One gantry leg of our laser cutter has an access hole to a 750 W motor, and a loop of cables and hoses hangs below the leg's foot. Cover both with one part. The hole must stay vented, and the part must come off for service.

Datum: the hole's centre on the leg's flat outer face; x along the gantry's travel, y up the face, z outward. The hole is 180 across, with four M4 threads on a 200 circle at 45 degrees. The leg's foot is at y = -115 and 170 wide there.

The bundle is 32 thick. It leaves the foot at x = 0, hangs down to y = -267, reaches x = -231 and then turns inward, away from the face. It lies 38 to 154 behind the face.

A cable chain passes 165 behind the face at its nearest, so stay within 155. The gantry accelerates at 0.8 g along x. 80 a year.

A vented disc and a pocket, cut from one sheet, do both jobs on the four threads that are already there. The sheet is DC01, 2 mm, laser-cut, folded on three edges and powder coated.

The disc is 216 mm across, enough to cover the hole and carry the M4 screws. Seven slots, 110 x 5 mm, let the motor's heat out.

Below it, a neck 173 mm wide leads to a pocket 365 x 195 mm, from x = -265 to 100 and down to y = -303. That leaves over 30 mm round the loop at the bottom and the far side. The other side passes the leg's foot with about 11 mm to spare. The walls reach 148 mm behind the face, short of the chain. Top and back stay open, where the bundle comes in and goes out.

It weighs about 3.4 kg. At 0.8 g that is 27 N, acting 200 mm below the disc's centre: about 14 N on each screw from the twist.

The part in OpenSCAD (millimetres):

```openscad
// Loop guard. The left leg's cover, drawn down to a pocket round the lines.

$fn = 96;

SKIN = 2;
CLEAR_4 = 4.5;
DRUM_Z = 648;
LEG_T = 112;
LEG_LEAN = 13;
LEG_COVER_D = 216;
LEG_COVER_CIRCLE = 200;
// the pocket round the loop of cables and hoses; its y is measured up the leg's slope from the beam's underside
LOOP_GUARD_X = [-265, 100];
LOOP_GUARD_Y = [-680, -485];
LOOP_GUARD_D = 150;
BEAM_H = 230;
BEAM_Z = 1105;
BEAM_FOOT = BEAM_Z - BEAM_H / 2;
eps = 0.01;

DRUM_DOWN = (DRUM_Z - BEAM_FOOT) / cos(LEG_LEAN);  // on the same slope, where the hole's level axis meets the leg's inner face
COVER_DOWN = DRUM_DOWN - LEG_T * tan(LEG_LEAN);  // the hole's centre on the outer face, which is this part's origin

left = LOOP_GUARD_X[0];
right = LOOP_GUARD_X[1];
low = LOOP_GUARD_Y[0] - COVER_DOWN;
high = LOOP_GUARD_Y[1] - COVER_DOWN;

function arc(r, middle, angles) = [for (a = angles) middle + r * [cos(a), sin(a)]];

// Folds a flange up from the front edge, along x, of a sheet on z = 0.
module flange(length, t, leg, ears) {
    // the bend, with tails that run into the sheet and the leg
    translate([-length / 2, 0, 0])
        rotate([90, 0, 90])
            linear_extrude(length)
                polygon(concat(
                    [[t, 0]],
                    arc(2 * t, [0, 2 * t], [270:-5:180]),
                    [[-2 * t, 3 * t], [-t, 3 * t]],
                    arc(t, [0, 2 * t], [180:5:270]),
                    [[t, t]]
                ));
    translate([-length / 2 - ears, -2 * t, 2 * t])
        cube([length + 2 * ears, t, leg]);
}

// A sheet on z = 0 with four flanges, to outside sizes.
// open_side: the one that is left off, counted anticlockwise from the front.
module pan(length, width, depth, t, open_side = -1) {
    x = length / 2 - 2 * t;
    y = width / 2 - 2 * t;
    translate([-x, -y, 0])
        cube([2 * x, 2 * y, t]);
    for (side = [0:3])
        if (side != open_side)
            rotate([0, 0, 90 * side])
                translate([0, side % 2 == 0 ? -y : -x, 0])
                    flange(side % 2 == 0 ? 2 * x : 2 * y, t, depth - 2 * t, ears = t - 0.3);
}

module slot(length, width) {
    hull()
        for (side = [-1, 1])
            translate([side * (length - width) / 2, 0])
                circle(d = width);
}

module leg_cover() {
    linear_extrude(SKIN)
        difference() {
            circle(d = LEG_COVER_D, $fn = 360);
            for (a = [45:90:315])
                rotate(a)
                    translate([LEG_COVER_CIRCLE / 2, 0])
                        circle(d = CLEAR_4);
            for (k = [-3:3])
                translate([0, 14 * k])
                    slot(110, 5);
        }
}

// The sheet between the pocket and the round cover.
module bridge() {
    width = 0.8 * LEG_COVER_D;
    start = high - 2 * SKIN - eps;
    linear_extrude(SKIN)
        difference() {
            translate([-width / 2, start])
                square([width, -start]);
            circle(d = LEG_COVER_D - 4, $fn = 360);
        }
}

union() {
    translate([(left + right) / 2, (low + high) / 2, SKIN])
        rotate([180, 0, 0])
            pan(right - left, high - low, LOOP_GUARD_D, SKIN, open_side = 0);
    bridge();
    leg_cover();
}
```
